- Holds about 5 m of 6 mm recovery line under a hatch in an underwater vehicle's nose, and the magnet that keeps the hatch shut.
- Datum: centre of the hatch opening, z outward, x forward. It lies 170 aft of the nose tip and 174 above the hull's axis, and z leans 20° forward.
- Opening in the 5 mm skin: 172 x 112, corners 50. The skin's outside radius is 147, 183 and 204.5 at 100, 200 and 320 aft of the tip.
- The hatch is 5 thick, lies flush and needs a seat. It stops 9.5 short of the opening's edge aft and 1.5 short at the front and sides. A notch in its forward end, 8 wide, lets the line in. A 32 mm post under it ends at z = -36, where it meets the magnet.
- Magnet: 25 diameter, 20 long, with a lead behind whose plug is 16 across.
- A float of 116 x 88 hangs from the hatch, z = -36 to -16, centred at x = -16.
- Free room: 136 wide, ahead of 275 aft of the tip, and more than 50 above the hull's axis.
- Floods and drains freely. Hatch suction is about 31 N at 5 knots. Twelve a year.

The rim has to follow a doubly curved skin, and only twelve are needed, so I print it in PA12 and need no mould.

A flange reaches 10 mm beyond the opening, about 8 mm thick, and is shaped to the skin's inside for bonding. Inward, the same rim leaves an 8 mm ledge on which the hatch rests flush at the front and sides. Aft, the hatch ends 1.5 mm short of the ledge, and this slit, at the top of the box, lets water in and air out. The box below has 4 mm walls and floor. It is 156 x 96 mm inside, which leaves 4 mm beside the float.

The floor's underside lies at z = -72. That gives 32 mm of height under the float, about 0.4 litre round the post; 5 m of line fills 0.14 litre, so it can lie in loose turns. A 32 mm post rises from the floor to z = -36 and holds the magnet in a 25.2 mm bore, 20 mm deep. The magnet is loose in it and must be glued in, or the hatch would pull it out. A 20 mm hole below passes the lead's plug. An 8 mm hole near the forward end, the lowest place, drains the box.

The model, in FreeCAD:

```python
"""Line locker. The recovery line is flaked loosely under the float"""

import FreeCAD as App
import Part
from FreeCAD import Vector

SKIN = 5
CAP_DEPTH = 56
CAP_R = 118
NOSE_ROWS = [(CAP_DEPTH, CAP_R), (100, 147), (200, 183), (320, 204.5), (420, 209.9)]  # station, radius
NOSE_SLOPES = (0.8, 0.022)  # the aft end keeps 1.25 deg of draft
HATCH_TILT = 20
HATCH_AT = App.Placement(Vector(-170, 0, 174), App.Rotation(Vector(0, 1, 0), HATCH_TILT))
HATCH_L = 172
HATCH_W = 112
HATCH_CORNER = 50
LOCKER_DEPTH, LOCKER_WALL, LOCKER_LEDGE, LOCKER_FLANGE, MAGNET_LEVEL = 72, 4, 8, 10, -36
HATCH_MAGNET = (25, 20)
HATCH_POST_D = 32
CABLE_WAY = 20


def spline(points, tangents):
    curve = Part.BSplineCurve()
    curve.interpolate(Points=points, InitialTangent=tangents[0], FinalTangent=tangents[1])
    return curve.toShape()


def meridian(rows, slopes, inset):
    line = spline([Vector(-s, r, 0) for s, r in rows], [Vector(-1, k, 0) for k in slopes])
    points = []
    for k in range(13):
        u = line.getParameterByLength(line.Length * (k / 12))
        t = line.tangentAt(u)
        points.append(line.valueAt(u) + Vector(-t.y, t.x, 0) * inset)
    return spline(points, [line.tangentAt(line.FirstParameter), line.tangentAt(line.LastParameter)])


def hull_body(rows, slopes, inset, ahead, behind):
    """Solid of revolution through the rows, run out straight at both ends."""
    line = meridian(rows, slopes, inset)
    first, last = line.FirstParameter, line.LastParameter
    start, end = line.valueAt(first), line.valueAt(last)
    a, b = start - line.tangentAt(first) * ahead, end + line.tangentAt(last) * behind
    back = Part.makePolygon([end, b, Vector(b.x, 0, 0), Vector(a.x, 0, 0), a, start])
    face = Part.Face(Part.Wire([line] + back.Edges))
    body = face.revolve(Vector(0, 0, 0), Vector(1, 0, 0), 360)
    return body.rotated(Vector(0, 0, 0), Vector(1, 0, 0), 45)


def nose_body(inset):
    """The nose in the frame of the hatch."""
    body = hull_body(NOSE_ROWS, NOSE_SLOPES, inset, 25, 40)
    return body.transformed(HATCH_AT.inverse().toMatrix())


def hatch_block(grow, bottom):
    """The hatch outline, grown and extruded up from the bottom level."""
    length, width, height = HATCH_L + 2 * grow, HATCH_W + 2 * grow, LOCKER_DEPTH + 5
    box = Part.makeBox(length, width, height, Vector(-length / 2, -width / 2, bottom))
    corners = [e for e in box.Edges if e.BoundBox.ZLength > height / 2]
    return box.makeFillet(HATCH_CORNER + grow, corners)


locker = hatch_block(LOCKER_FLANGE, -LOCKER_DEPTH)
locker = locker.cut(nose_body(SKIN + 2 * LOCKER_WALL))
locker = locker.fuse(hatch_block(LOCKER_WALL - LOCKER_LEDGE, -LOCKER_DEPTH)).removeSplitter()
locker = locker.common(nose_body(SKIN + 0.1))
locker = locker.cut(hatch_block(-LOCKER_LEDGE, LOCKER_WALL - LOCKER_DEPTH))

post = Part.makeCylinder(HATCH_POST_D / 2, LOCKER_DEPTH + MAGNET_LEVEL, Vector(0, 0, -LOCKER_DEPTH))
locker = locker.fuse(post).removeSplitter()
magnet = Part.makeCylinder(HATCH_MAGNET[0] / 2 + 0.1, HATCH_MAGNET[1], Vector(0, 0, MAGNET_LEVEL - HATCH_MAGNET[1]))
locker = locker.cut(magnet)
cable_way = Part.makeCylinder(CABLE_WAY / 2, LOCKER_DEPTH, Vector(0, 0, MAGNET_LEVEL - LOCKER_DEPTH))
locker = locker.cut(cable_way)
drain = Part.makeCylinder(4, 3 * LOCKER_WALL, Vector(55, 0, -LOCKER_DEPTH - 1.5 * LOCKER_WALL))
locker = locker.cut(drain)

result = locker.removeSplitter()
Part.show(result)
```
